We need the output rod of an air cylinder, 3,000 a year. It carries up to 1,056 N, push or pull, over a 45 mm stroke. The load is guided elsewhere.

Take the front clamped face of the piston pack as datum. Behind it lies the pack, 14 mm long with an 11 mm bore. Next comes a second rod that clamps the pack at 20 N m. Its socket has an 11 mm pilot bore 4 mm deep, then M10 x 1.25 thread to 20 mm.

Ahead of the datum, the housing's end face is 18 mm away with the rod out and 63 mm with it in. A 16 mm bush lies 7 to 15 mm inside that face, and a rod seal's wiper reaches to 0.7 mm inside it. The customer's fitting has an M14 x 1.5 female thread and is locked by an 8 mm nut. A spanner must be able to steady the rod when it is drawn in. Air is unoiled.

Drawn in, the rod must still offer a spanner grip outside the housing. The shank is therefore 68 mm long, 5 mm proud, with four flats 14 mm across on its last 4 mm. A 0.5 mm ramp from that thinner end eases the shank through the seal, and the wiper never leaves full diameter.

C45 is turned at both ends from ground bar. The shank is ground to 15.92 mm and hard chromed to 15.96 mm, to run on bush and seal in unoiled air. The threads and the spigot are masked: chrome would bring the spigot to 11.01 mm, too big for its 11 mm bores.

Behind the shoulder, a 10.97 mm spigot 17 mm long carries the pack and enters the second rod by 3 mm, which aligns the two. The M10 stud beyond it has an 8.2 mm relief neck. At 20 N m it clamps with about 10 kN, or 189 MPa in the neck.

The M14 end is 23.5 mm long, 3 mm of it relief neck: enough for the nut and about 12 mm of fitting.

The part in CadQuery (millimetres):

```python
"""Front rod."""

import cadquery as cq

STROKE = 45
ROD_D = 16
EDGE = 0.3  # broken edges and small lead-ins
LEAD_IN = 0.5
BODY_L = 95
COVER_END = 15
PACK_L = BODY_L - 2 * COVER_END - STROKE
BUMPER_T = 3
RECESS_DEPTH = 2
HOLDER_L = 7
PISTON_L = PACK_L - 2 * (BUMPER_T - RECESS_DEPTH) - HOLDER_L
PISTON_BORE = 11
CLAMPED_L = HOLDER_L + PISTON_L - 2 * RECESS_DEPTH
CHROME = 0.02
SHANK_D = ROD_D - 0.04 - 2 * CHROME  # as ground; 15.96 once plated
ROD_PROUD = 5  # each shank's end stands this far out of the body when drawn in
SHANK_L = ROD_PROUD + STROKE + COVER_END + BUMPER_T
SPANNER_D, SPANNER_L, SPANNER_AF, SEAL_RAMP = 15.4, 4, 14, 0.5  # the flats steady the rod while a fitting is run on; its nut is jammed against the fitting
TIP_THREAD = 14
TIP_L = 23.5
TIP_NECK_D, TIP_NECK_L = 12, 3  # under the thread's root, as the threading tool's relief
THREAD_CHAMFER = 1
SPIGOT_D, SPIGOT_L = PISTON_BORE - 0.03, CLAMPED_L + 3
STUD_THREAD = 10
STUD_L = 14
STUD_NECK_D, RELIEF_L = 8.2, 2.5


def turned(*points):
    """The solid revolved about Z from (diameter, z) points."""
    profile = [(d / 2, z) for d, z in points]
    return cq.Workplane("XZ").polyline(profile).close().revolve(360, (0, 0, 0), (0, 1, 0))


def shank():
    """The plated length of either rod, with the ramp that eases it through its seal."""
    step = SHANK_L - SPANNER_L
    return turned((0, 0), (SHANK_D - 2 * EDGE, 0), (SHANK_D, EDGE), (SHANK_D, step - SEAL_RAMP), (SPANNER_D, step),
                  (SPANNER_D, SHANK_L - EDGE), (SPANNER_D - 2 * EDGE, SHANK_L), (0, SHANK_L))


def threaded_end(d, neck_d, start, neck_l, length):
    """A male thread with its relief neck and chamfers; a negative length points to -z."""
    way = 1 if length > 0 else -1
    neck, tip = start + way * neck_l, start + length
    return turned((0, start), (neck_d, start), (neck_d, neck - way * (d - neck_d) / 4), (d, neck + way * (d - neck_d) / 4),
                  (d, tip - way * THREAD_CHAMFER), (d - 2 * THREAD_CHAMFER, tip), (0, tip))


# What the four flats take off the shank's end
spanner_flats = (
    cq.Workplane("XY", origin=(0, 0, SHANK_L))
    .rect(2 * ROD_D, 2 * ROD_D)
    .rect(SPANNER_AF, SPANNER_AF)
    .extrude(-SPANNER_L)
)

rod = shank().cut(spanner_flats)
rod = rod.union(threaded_end(TIP_THREAD, TIP_NECK_D, SHANK_L, TIP_NECK_L, TIP_L))

# Spigot for the piston pack, and the stud that the rear rod screws onto
spigot = cq.Workplane("XY").circle(SPIGOT_D / 2).extrude(-SPIGOT_L).faces("<Z").chamfer(LEAD_IN)
rod = rod.union(spigot)
rod = rod.union(threaded_end(STUD_THREAD, STUD_NECK_D, -SPIGOT_L, RELIEF_L, -STUD_L))

result = rod
```
